The cold liquid of a benchtop chiller stands in a round welded tank, which this part closes from below.

- Datum: tank axis, seen from above, with x towards the level tube.
- Shell: stainless 304, 176 mm outside, 0.91 mm wall. Three tabs, 8 mm wide, point down at 130°, 20° and −105°.
- Passing through, with tight joints, at x, y in mm: 10 mm hose stubs at (−38.37, −12.37), (−60.76, 35.67) and (53.58, −20.26); 8 mm probe pocket at (9.42, −15.47); 26 mm float boss at (−20.28, 43.51); 7.94 mm coil tails at (30.06, −45.56) and (−5.35, −64.28).
- Three 8 mm legs, placed by a jig, stand beneath, 74 to 76 mm from the axis. With the rigid foam between them they carry the filled tank and 200 N from above.
- Water with up to 50% glycol, −20 to 25 °C, without leaks.
- 1,500 a year.

Seven fittings and a shell must be welded tight to this floor, so the fit of its holes matters most. A laser cuts outline and holes in one setting, and at 1,500 a year needs no press tool. The sheet is 304, 1.21 mm thick: it welds to the 304 shell and withstands water and glycol once passivated after welding.

The disc is 176 mm across, the same as the shell, so the shell stands on its rim and the seam lies open to the torch from outside. Three notches, 8.3 mm wide, take the shell's tabs. The tabs are 110°, 125° and 125° apart, so the floor, right face up, can't be welded on in a wrong turn.

Each hole is 0.2 to 0.3 mm larger than its fitting, which slides in and leaves a gap small enough to weld. The legs get no holes, as the jig places them; that saves three possible leaks. They stand only 7 to 9 mm inside the shell, so with foam below, the flat sheet needs no ribs.

The model, in build123d:

```python
"""Tank floor."""

from math import atan2, degrees
from build123d import *

CUT = Mode.SUBTRACT
SHEET = 1.21
SCALE_AT = (169, 431)
PORT_AT = (253, 330)
PORT_PITCH = 48
OUT_Y = PORT_AT[0] - PORT_PITCH / 2
TANK_AT = (-126, 224)
TANK_R = 88
TANK_WALL = 0.91
TANK_TABS, TANK_TAB_W = (130, 20, -105), 8
PUMP_AT, DRAIN_AT, RETURN_AT, PROBE_AT, FLOAT_AT = (-166, OUT_Y), (-166, 282), (-86, 183), (-124, 206), (-126, 272)
STUBS = [PUMP_AT, DRAIN_AT, RETURN_AT]
STUB_D = 10
POCKET_D = 8
BOSS_D = 26
LEVEL_X = -8
TANK = Pos(TANK_AT) * Rot(0, 0, degrees(atan2(SCALE_AT[0] - TANK_AT[1], LEVEL_X - TANK_AT[0])))  # its x points at the level tube
TUBE_R = 16
COIL_OUT, COIL_IN = (TANK_AT[0] - 2 * TUBE_R, 168), (-118, 170)


def rod(d, start, end, places=(Location(),), mode=Mode.ADD):
    with Locations(*[place * Pos(0, 0, (start + end) / 2) for place in places]):
        Cylinder(d / 2, abs(end - start), mode=mode)


def pierce(d, places):
    rod(d, -6, 3, places, CUT)


def in_tank(*points):
    return [TANK.inverse() * Pos(at) for at in points]


def tank_end():
    with BuildPart() as part:
        rod(2 * TANK_R, 0, SHEET)
        with Locations(*[Rot(0, 0, angle) * Pos(TANK_R, 0) for angle in TANK_TABS]):
            Box(2 * (TANK_WALL + 0.2), TANK_TAB_W + 0.3, 2 * SHEET, mode=CUT)
    return part.part


with BuildPart() as part:
    add(tank_end())
    for d, places in ((STUB_D, in_tank(*STUBS)), (POCKET_D, in_tank(PROBE_AT)),
                      (BOSS_D, in_tank(FLOAT_AT)), (8, in_tank(COIL_IN, COIL_OUT))):
        pierce(d + 0.2, places)

result = part.part
```
